- The centre of a robot's foot: it carries the ankle's roll axis and passes the load to the struts of the foot.
- Datum: the middle of the roll axis, which runs fore and aft.
- Bearings: two flanged ones, 8 x 16 x 5 mm, flange 18 x 1.1 mm on the outside. The flanges' inner sides are 50 mm apart.
- Between them sits the ankle cross, 35 mm long, 17 mm wide and reaching 7 mm below the axis. It rolls 15° each way.
- Struts lie against both sides, on planes 26 mm apart. They have M4 screw holes 16 mm below the axis, 18 mm ahead and 9 mm behind, and a spring post with an M4 stud 8 mm ahead.
- The sole plate's top is 30 mm below the axis. A sensor amplifier, 20 x 30 x 5 mm, must fit between.
- Load: 191 N weight and 21 N m of ankle pitch.
- Eight needed yearly.

The pitch torque is the main load. Over bearing centres 47.2 mm apart, 21 N m becomes 445 N up at one bearing and down at the other. A U-shaped block takes this between two lugs, each 7 mm thick with 3 mm of metal round the seat. With half the weight added, (445 + 96) / (2 x 3 x 7) gives 13 MPa.

The lugs must line up, so both 16 mm seats are reamed in one pass through the solid block, and the 36 mm gap is milled afterwards. The flanged bearings go in from outside and are bonded, which saves turning shoulders inside the gap.

The gap's floor lies 10 mm below the axis. At 15° of roll the cross's lower corner comes down to 9 mm, so 1 mm is left. The base under it is 12 mm high and 26 mm wide, and takes the struts' M4 threads from both sides. It ends 22 mm below the axis, leaving 8 mm for the 5 mm amplifier.

7075 keeps these threads strong in a small, light foot.

The part in OpenSCAD (millimetres):

```openscad
// Foot block. The origin lies on the ankle's pitch axis, 20 mm above the middle of the roll axis; z points up and -y forward.

$fn = 96;
eps = 0.01;

ANKLE_DROP = 20;
LEAD = 0.4;  // lead-in of seats, bores and shaft ends
SMALL_BEARING_OUTSIDE = 16;
TUBE = 30;
FOOT_BLOCK_HALF = 13;
FOOT_LUG = [18, 25];
FOOT_LUG_R = 11;
FOOT_BASE = [-42, -30];
FOOT_SCREWS = [-18, 9];
FOOT_POST_Y = -8;  // the post stands ahead of the ankle, so that the roll springs help to lift the toes
FOOT_SCREW_Z = (FOOT_BASE[0] + FOOT_BASE[1]) / 2;

BASE_R = 1;  // bottom corners
SHOULDER_R = 5;  // where the sides turn in towards the lug
SHOULDER_DROP = 4;  // of the shoulder's sharp corner below the roll axis

// The front view (x, z): a base with rounded corners that narrows to the round lug.
module outline() {
    // angle between the side and the tangent from the shoulder to the lug
    turn = acos(FOOT_LUG_R / norm([FOOT_BLOCK_HALF, SHOULDER_DROP])) - atan2(SHOULDER_DROP, FOOT_BLOCK_HALF);
    hull() {
        translate([0, -ANKLE_DROP]) circle(FOOT_LUG_R);
        for (s = [-1, 1]) {
            translate([s * (FOOT_BLOCK_HALF - BASE_R), FOOT_BASE[0] + BASE_R])
                circle(BASE_R);
            translate([s * (FOOT_BLOCK_HALF - SHOULDER_R), -ANKLE_DROP - SHOULDER_DROP - SHOULDER_R * tan(turn / 2)])
                circle(SHOULDER_R);
        }
    }
}

// A hole down from z = 0, with a 90 degree lead-in.
module bore(d, depth, lead) {
    translate([0, 0, -depth]) cylinder(d = d, h = depth + eps);
    translate([0, 0, -lead]) cylinder(r1 = d / 2, r2 = d / 2 + lead + eps, h = lead + eps);
}

// A hole along x, as far to one side as to the other.
module cross_hole(d, length) {
    rotate([0, 90, 0]) cylinder(d = d, h = length, center = true);
}

difference() {
    rotate([90, 0, 0])
        linear_extrude(2 * FOOT_LUG[1], center = true) outline();

    // the gap between the lugs
    translate([-TUBE, -FOOT_LUG[0], FOOT_BASE[1]])
        cube([2 * TUBE, 2 * FOOT_LUG[0], -FOOT_BASE[1]]);

    // F688 seats, reamed in line
    translate([0, -FOOT_LUG[1], -ANKLE_DROP]) rotate([90, 0, 0])
        bore(SMALL_BEARING_OUTSIDE, 2 * FOOT_LUG[1] + eps, LEAD);

    for (y = [FOOT_SCREWS[0], FOOT_SCREWS[1], FOOT_POST_Y])
        translate([0, y, FOOT_SCREW_Z]) cross_hole(4, TUBE);
}
```
